Two forks hang on this rail by hooks and slide along it to suit the pallet. It spans 1,140 mm between side plates. Measure from its centre, top edge and front face.

A beam lies behind it, from 49.5 to 113 mm below the top edge, and is welded to it. Each hook is 68 mm wide, with a throat of 14.2 mm front to back and a nose that reaches 12 mm down behind the rail. A 14.9 mm round lock pin in the hook's middle, 10 mm behind the front face, drops 11 mm below the top edge and must stop the fork sideways. Forks are 100 mm wide. They are hung at the centre, where they must not lock.

Fork centres must lock from 350 mm apart or less to 900 mm or more, in steps of at most 55 mm per fork. Each hook pulls 14 kN forward, 6 mm below the edge, and bears down with 8.9 kN. Mud and rain; 3,000 a year.

The hook's 14.2 mm throat suits 12.7 mm stock plate with 1.5 mm of play. I use S355, laser cut, so the notches come with the outline at no extra set-up. The rail is 113 mm high, which brings its lower edge level with the beam's underside.

Each notch is 16 mm wide, 1.1 mm more than the pin, and 13 mm deep, so the pin's nose stays 2 mm off the bottom. There are 11 each side at 46.5 mm pitch, from 51 to 516 mm off centre. At the last one the fork's edge is 4 mm from the side plate. The plain middle is 86 mm long and takes the 68 mm hook when a fork is hung.

The pull bends the rail over the beam's top edge: 14 kN × 43.5 mm = 0.61 kN m. I estimate about 180 MPa there, still to be tested. The notches end well above that line, though their 1.5 mm corners will reach yield locally.

CAD program (CadQuery, mm):

```python
"""Top rail."""

import cadquery as cq

THICK = 12.7
POCKET = 1140  # between the side plates, for an SAE J2513 loader carrier
RAIL_H = 113
NOTCH_W, NOTCH_DEPTH, NOTCH_R = 16, 13, 1.5
NOTCH_FIRST, NOTCH_PITCH = 51, 46.5
NOTCHES = 11

notches = (
    cq.Workplane("XY")
    .pushPoints([(side * (NOTCH_FIRST + i * NOTCH_PITCH), 0) for side in (-1, 1) for i in range(NOTCHES)])
    .rect(NOTCH_W, 2 * NOTCH_DEPTH)
    .extrude(THICK)
    .edges("|Z")
    .fillet(NOTCH_R)
)

rail = (
    cq.Workplane("XY")
    .center(0, -RAIL_H / 2)
    .rect(POCKET, RAIL_H)
    .extrude(THICK)
    .cut(notches)
)

result = rail
```
